Inside a humanoid's helmet, one frame must carry the whole head from the drive that makes it nod. Datum is the nodding axis, at the robot's middle. The drive lies along that axis and its output faces left, 35 mm from the middle: 47 mm across, four M3 threads on a 31.5 mm circle. The drive's body is 48 mm across and fills the space to the right of the output. The helmet's two ear seats have their inner faces 69 mm either side of the middle, each held by two M4 screws 94 mm above the axis, 10 mm ahead and behind. Shell, camera and speaker weigh about 1 kg, and the drive gives 11 N m at peak. Twenty a year.

The drive is reached only from the left, while the helmet hangs on both ears, so the frame is a crossbar on an offset stem. Seen from the front it is one outline, which lets me mill it from 40 mm thick 6061 without joints.

The stem stands on the output with a 4 mm web. A 3 mm rib stiffens it along each edge and grows to 10 mm at the crossbar. The pocket between the ribs leaves a flat seat for the four M3 screws.

The crossbar is 3 mm thick and passes 97 mm above the axis, well over the drive. It ends in pads 8 mm thick and 12 mm high, which give the M4 ear screws twice their diameter in thread. The lower end is rounded to 20 mm round the output.

The part in OpenSCAD (millimetres):

```openscad
// Head frame.

$fn = 96;
eps = 0.01;

CLEAR = 3.4;  // ISO 273, medium
link = [31.5, 3, 4];  // screws in the output face: circle, thread, count
pad_at = 35;

EAR_Z = 94;
EAR_SEAT = 72;
EAR_PAD = 3;
FRAME_WIDTH = 40;
FRAME_WEB = 4;
EAR_SCREWS = [-10, 10];
EAR_THREAD = 4;
FRAME_RIB = [3, 10];  // along each edge of the stem: width, and height at the crossbar
EAR_INSIDE = EAR_SEAT - EAR_PAD;

x = pad_at;
half = FRAME_WIDTH / 2;
top = EAR_Z + 6;
pad = EAR_INSIDE - 8;

function unit(v) = v / norm(v);

// The points of an arc of radius r in the corner at p.
function arc(before, p, after, r) =
    let (
        u = unit(before - p),
        v = unit(after - p),
        h = acos(u * v) / 2,
        t = r / tan(h),
        c = p + unit(u + v) * r / sin(h),
        from = p + u * t - c,
        to = p + v * t - c,
        start = atan2(from[1], from[0]),
        sweep = (atan2(to[1], to[0]) - start + 540) % 360 - 180,
        n = ceil($fn * abs(sweep) / 360)
    )
    [for (i = [0:n]) c + r * [cos(start + sweep * i / n), sin(start + sweep * i / n)]];

function xy(p) = [p[0], p[1]];

// An outline through points [a, b, corner radius].
module outline(points) {
    n = len(points);
    polygon([
        for (i = [0:n - 1])
            let (p = points[i])
            each p[2] == 0
                ? [xy(p)]
                : arc(xy(points[(i + n - 1) % n]), xy(p), xy(points[(i + 1) % n]), p[2])
    ]);
}

left = [
    [-EAR_INSIDE, top, 0],
    [-EAR_INSIDE, top - 12, 0],
    [-pad, top - 12, 0],
    [-pad, top - 3, 5.5]
];
stem = [
    [x, top - 3, 5.5],
    [x, -half - eps, 0],
    [x + FRAME_WEB, -half - eps, 0],
    [x + FRAME_WEB, 0, 20],
    [x + FRAME_WEB + FRAME_RIB[1], top - 3, 5.5]
];
right = [for (i = [len(left) - 1:-1:0]) [-left[i][0], left[i][1], left[i][2]]];

module front() {
    rotate([90, 0, 0])
        linear_extrude(FRAME_WIDTH + 2 * eps, center = true)
            outline(concat(left, stem, right));
}

module side() {
    rotate([90, 0, 90])
        linear_extrude(2 * EAR_INSIDE + 2, center = true)
            union() {
                circle(half);
                translate([-half, 0])
                    square([FRAME_WIDTH, top]);
            }
}

// Leaves a rib along each edge of the stem.
module pocket() {
    translate([x + FRAME_WEB, 0, 0])
        rotate([90, 0, 90])
            linear_extrude(pad - x - FRAME_WEB)
                offset(r = 10.5)
                    offset(delta = -10.5)
                        translate([FRAME_RIB[0] - half, -FRAME_WIDTH])
                            square([FRAME_WIDTH - 2 * FRAME_RIB[0], top - 13 + FRAME_WIDTH]);
}

module output_holes() {
    translate([x - 1, 0, 0])
        rotate([90, 0, 90]) {
            for (k = [0:link[2] - 1])
                rotate((k + 0.5) * 360 / link[2])
                    translate([link[0] / 2, 0, 0])
                        cylinder(d = CLEAR, h = FRAME_WEB + 1.5);
            cylinder(d = 12, h = FRAME_WEB + 1.5);
        }
}

module ear_holes() {
    for (side = [0, 1], y = EAR_SCREWS)
        mirror([side, 0, 0])
            translate([EAR_INSIDE - 12, y, EAR_Z])
                rotate([90, 0, 90])
                    cylinder(d = EAR_THREAD, h = 12.5);
}

difference() {
    intersection() {
        front();
        side();
    }
    pocket();
    output_holes();
    ear_holes();
}
```
